A floating camera deck on a small quadcopter rests on hollow rubber dampers. Each needs a pin through its middle that fixes the rubber to the frame and catches the deck if it moves too far.

Zero is the frame plate's top. An M2 screw comes up on the axis and reaches 4.5 mm above it. The damper's sole is 1 mm thick with a 3.4 mm hole; it should be squeezed by about 0.2 mm, however hard the screw is tightened. Just above the sole the damper's bore is 6.2 mm wide. It swells to 7.8 mm at mid-height and narrows to 5.4 mm from 6.1 mm up to the damper's top at 9.5 mm. The deck's hole is 7.2 mm.

In normal flight nothing but the sole may touch the pin: leave 1 mm of float sideways and upward. The fitter needs to hold the pin from above with a 2 mm hex key. 24,000 a year.

All but the key socket is round about one axis, so the pin is turned from 7075-T6 bar, which also holds a thread as small as M2 x 0.4.

The 3.4 mm stem stands directly on the plate. Tightening the screw therefore clamps the stem to the plate and can't crush the rubber. A 5.2 mm collar, with its underside at 0.8 mm, sets the squeeze on the 1 mm sole at 0.2 mm. It still passes the 5.4 mm bore, and it tapers back to the stem over 2 mm. In the narrow upper bore the stem has its 1 mm of air all round. The collar sits in the wide foot of the bore, at least 0.5 mm from the wall; with the deck 1 mm aside, the rubber there moves only some 0.2 mm.

The head begins at 10.5 mm, 1 mm above the rubber. At 8.8 mm wide it can't slip through the deck's 7.2 mm hole. It is 2 mm high with a sloped edge. The thread is 5.5 mm deep for 4.5 mm of screw. A hex socket 1.3 mm deep is broached in the top.

The part in CadQuery (millimetres):

```python
"""Damper cap."""

import cadquery as cq

PLATE_TOP = 33
CARRIER_Z, CARRIER_T = 39.7, 2
M2 = 2
M2_TAP = 1.6
POST_CHAMFER = 0.15
DAMPER_LIP_T = 0.8
DAMPER_SOLE = 1
DAMPER_H = CARRIER_Z + CARRIER_T + DAMPER_LIP_T - PLATE_TOP
FLOAT = 1  # air round the cap's stem and under its head: the cap is only a stop
CAP_D, CAP_RIM, CAP_H, CAP_FLAT, CAP_KEY, CAP_KEY_DEPTH, KEY_PLAY = 8.8, 0.7, 2, 5, 2, 1.3, 0.05
CAP_STEM, CAP_THREAD, CAP_DRILL, CAP_PILOT = 3.4, 5.5, 6.5, 1.5  # stem through the damper
CAP_COLLAR, CAP_COLLAR_T, CAP_TAPER, SOLE_SQUEEZE = 5.2, 0.6, 2, 0.2  # a collar passes the damper's bore and clamps its sole to the plate
CAP_COLLAR_Z = DAMPER_SOLE - SOLE_SQUEEZE
CAP_Z = DAMPER_H + FLOAT


def facing_down(z):
    """A level plane that looks down, for outlines that are symmetric about x."""
    return cq.Plane(origin=(0, 0, z), xDir=(1, 0, 0), normal=(0, 0, -1))


def drilled(depth, d):
    """A blind hole up from z = 0, with the drill's point."""
    return (
        cq.Workplane("XZ")
        .polyline([(0, 0), (d / 2, 0), (d / 2, depth), (0, depth + 0.3 * d)])
        .close()
        .revolve(360, (0, 0, 0), (0, 1, 0))
    )


top, stem, collar, collar_top = CAP_Z + CAP_H, CAP_STEM / 2, CAP_COLLAR / 2, CAP_COLLAR_Z + CAP_COLLAR_T
cap = (
    cq.Workplane("XZ")
    .polyline([
        (0, 0), (stem - POST_CHAMFER, 0), (stem, POST_CHAMFER), (stem, CAP_COLLAR_Z),
        (collar - POST_CHAMFER, CAP_COLLAR_Z), (collar, CAP_COLLAR_Z + POST_CHAMFER), (collar, collar_top), (stem, collar_top + CAP_TAPER),
        (stem, CAP_Z), (CAP_D / 2, CAP_Z), (CAP_D / 2, CAP_Z + CAP_RIM), (CAP_FLAT / 2, top), (0, top),
    ])
    .close()
    .revolve(360, (0, 0, 0), (0, 1, 0))
)
thread = cq.Workplane("XY").circle(M2 / 2).extrude(CAP_THREAD)
pilot = drilled(CAP_PILOT, CAP_KEY).rotate((0, 0, 0), (1, 0, 0), 180).translate((0, 0, top))
key = (
    cq.Workplane(facing_down(top))
    .polygon(6, CAP_KEY + KEY_PLAY, circumscribed=True)
    .extrude(CAP_KEY_DEPTH)
    .rotate((0, 0, 0), (0, 0, 1), 30)
)

result = cap.cut(thread).cut(drilled(CAP_DRILL, M2_TAP)).cut(pilot).cut(key)
```
